Seven electronic units sit in a 19 inch rack inside a printer's electrical cabinet. Please design the support that carries one side of a unit; each unit rests on two, not on its front screws.

Zero is the rack's centre plane (x), the front of its uprights (y) and the line between two units (z). The uprights are mild steel angles. Their side legs have inner faces at x ±259 and cover y 0 to 40 and y 400 to 440. Their other legs fill y 0 to 6 and y 434 to 440.

A unit's body is 440 wide and reaches from y 0 to 420, with its underside at z 4. The top of the unit below is at z -4. Units are pushed in from the front, and the heaviest weighs 48 kg. The cabinet is dry. We need 168 supports a year.

Each support takes half of the heaviest unit, 48 × 9.81 / 2 = 235 N, and has 8 mm between two units to reach under it. A sawn S235 angle of 60 × 30 × 3 does this, welded to the uprights and powder-coated afterwards.

The 60 mm leg lies flat at z 1 to 4, 5 mm above the unit below. It reaches from x 259 to x 199, so 21 mm of it is under the unit; a 40 mm leg would catch only 1 mm.

The 30 mm leg stands against the uprights, overlaps each by 30 mm for the weld and gives the stiffness. Over the 360 mm between them, plain vertical bending is about 14 MPa (235 × 360 / 8 / 739 mm³); the offset load adds twist.

At 420 mm long it clears the uprights' other legs by 4 mm, and turned round it fits the other side.

The part in build123d (millimetres):

```python
"""Rack slide, drawn for the side at negative x.

Zero here is the face against the uprights (x), the middle of the length (y) and the underside (z): the rack's x -259, y 220, z 1.
"""

import math
from build123d import *

XP = (1, 0, 0)
YP = (0, 1, 0)
UP = (0, 0, 1)
ADD = Mode.ADD


def both(size, centre=0):
    return (centre - size, centre + size)


RACK_Y = (140, 580)
SLIDE = (60, 30, 3)


def rounded(points, closed):
    """Lines and arcs through (point, corner radius)."""
    corners = []
    for k, (p, r) in enumerate(points):
        if not r:
            corners.append([p])
            continue
        a, b = (points[k - 1][0] - p).normalized(), (points[(k + 1) % len(points)][0] - p).normalized()
        half = math.acos(a.dot(b)) / 2
        corners.append([p + a * (r / math.tan(half)), p + (a + b).normalized() * (r / math.sin(half) - r), p + b * (r / math.tan(half))])
    edges = []
    for k, corner in enumerate(corners):
        if len(corner) == 3:
            edges.append(Edge.make_three_point_arc(*corner))
        if closed or k < len(corners) - 1:
            edges.append(Edge.make_line(corner[-1], corners[(k + 1) % len(corners)][0]))
    return Wire(edges)


def outline(*points):
    """A sketch through (u, v) or (u, v, corner radius)."""
    return Face(rounded([(Vector(*p[:2]), p[2] if len(p) > 2 else 0) for p in points], closed=True))


def prism(sketch, axis, span, mode=ADD):
    """Extrudes a sketch along an axis; its u, v are y, z (X), x, z (Y) or x, y (Z)."""
    plane, way = {"X": (Plane.YZ, XP), "Y": (Plane.XZ, YP), "Z": (Plane.XY, UP)}[axis]
    extrude(sketch.moved(Pos(Vector(way) * min(span)) * plane.location), amount=abs(span[1] - span[0]), dir=way, mode=mode)


wide, high, t = SLIDE
with BuildPart() as slide:
    prism(outline((0, 0), (wide, 0), (wide, t), (t, t), (t, high), (0, high)), "Y", both((RACK_Y[1] - RACK_Y[0]) / 2 - 10))

result = slide.part
```
